A servo rotor has three rings of six magnets on one core, each ring 25 mm long. To smooth the torque, the front ring stands 6.67° to one side of the middle ring and the rear ring 6.67° to the other. This sheet builds the two outer rings; 500,000 a year are needed. It sits on a 25 mm shaft with one straight key, 8 mm wide, whose top is 15.5 mm from the axis. The key is 70 mm long over its round ends and lies in the middle of the 75 mm core. The magnets are shells of 50° with an inner radius of 21.2 mm, glued on and bandaged. The rotor passes 16 Nm at 3,000 rpm and should be in balance as built.

Both outer rings can come from one die. The keyway lies 6.67° off a pole, so a sheet turned over gives the same angle the other way.

- The sheet is 0.5 mm M400-50A from a progressive die, 50 to a ring.
- The outside is 42.4 mm, to suit the magnets. Between shells of 50° a gap of 10° is left, 3.7 mm wide, and a rib 3.4 mm wide and 0.8 high stands in it. The ribs place the magnets while the glue sets.
- The bore is 24.96 mm, 0.04 under the shaft: a medium press, of some 0.5 kN a sheet. Even without that grip the key carries the torque: 16 Nm at 14 mm is 1.1 kN, spread over the sheets along the key.
- The keyway is 8.04 mm wide and reaches a radius of 15.8 mm, 0.3 above the key.
- A 2.2 mm hole opposite the keyway makes up for the room left round the key and past its ends, taken over the whole core.

The model, in build123d:

```python
"""Rotor lamination. The sheet of the front ring and, turned over, of the rear ring"""

import math
from build123d import *

SHEET_T = 0.5
SLOTS = 18
SLOT_PITCH = 360 / SLOTS
POLES = 6
RINGS = 3
ROTOR_CORE_D, ROTOR_PRESS, ROTOR_RIB_H, ROTOR_RIB_W, ROTOR_KEY_PLAY, ROTOR_KEY_R = 42.4, 0.04, 0.8, 3.4, 0.04, 0.3
SKEW = SLOT_PITCH / RINGS
TRIM_HOLE_D, TRIM_HOLE_R = 2.2, 17  # opposite a sheet's keyway: it balances the room that the key leaves there
CORE_KEY = (8, 7, 70, 4, 3.3)
SEAT_D = 25


def polar(r, angle):
    return r * math.cos(math.radians(angle)), r * math.sin(math.radians(angle))


def rotor_section(skew):
    """Ribs between the poles place the magnets. The one keyway lies skew degrees off the pole on X"""
    with BuildSketch() as sketch:
        Circle(ROTOR_CORE_D / 2)
        with PolarLocations(ROTOR_CORE_D / 2, POLES, 180 / POLES):
            Rectangle(2 * ROTOR_RIB_H, ROTOR_RIB_W)
        Circle((SEAT_D - ROTOR_PRESS) / 2, mode=Mode.SUBTRACT)
        with Locations(Rot(0, 0, skew)):
            RectangleRounded(SEAT_D / 2 + CORE_KEY[4], CORE_KEY[0] + ROTOR_KEY_PLAY, ROTOR_KEY_R, align=(Align.MIN, Align.CENTER), mode=Mode.SUBTRACT)
        with Locations(polar(TRIM_HOLE_R, skew + 180)):
            Circle(TRIM_HOLE_D / 2, mode=Mode.SUBTRACT)
    return sketch.sketch


with BuildPart() as sheet:
    extrude(rotor_section(SKEW), SHEET_T)

result = sheet.part
```
